- Covers the turning gap of a robot joint, against dust and fingers.
- Datum: joint axis, z = 0 at the end face of the joint's housing.
- That face is flat metal from 111.6 to 118 mm across, and the ring rubs on it.
- The next link's collar faces it 2 mm away, 104 to 114 mm across. The ring turns with this link.
- A spigot 103.9 mm across passes through the middle.
- Between collar and ring lies a foam ring, 1.5 mm thick when free, which works best squeezed by a third. It does the pressing.
- Motion: up to 180°/s, a full turn either way.
- No grease; dry room air. 300 a year.

The ring runs dry on metal at about 0.18 m/s under a foam's light push. Acetal does that quietly without grease, and it comes as flat sheet. I laser cut the ring from 1 mm sheet, which needs no tool.

Thickness follows from the gap: 2 mm less 1 mm of squeezed foam. As the ring wears, the foam follows it.

The outside is 115 mm, a little more than the collar. The housing's face only begins at 111.6, so this gives a rubbing band 1.7 mm wide, and the ring still stays 1.5 mm inside the housing's rim. The bore is 104.4, which leaves 0.25 mm all round the spigot: enough to slip on by hand, and close enough to keep it centred. A moulded lip seal would close tighter but drag more, and the ring only has to keep out dust and fingers.

The part in FreeCAD (millimetres):

```python
"""Large sliding ring. It closes the joint's gap: the housing's end face slides on it."""

import FreeCAD as App
import Part
from FreeCAD import Vector

SLIDING_RING = 1
LARGE_PORT_COLLAR = 114
LARGE_PORT_BORE = 104


def ring(outer, inner, low, high):
    base = Vector(0, 0, low)
    return Part.makeCylinder(outer / 2, high - low, base).cut(Part.makeCylinder(inner / 2, high - low, base))


outer = LARGE_PORT_COLLAR + 1
inner = LARGE_PORT_BORE + 0.4
high = SLIDING_RING

piece = ring(outer, inner, 0, high)

result = piece
Part.show(result)
```
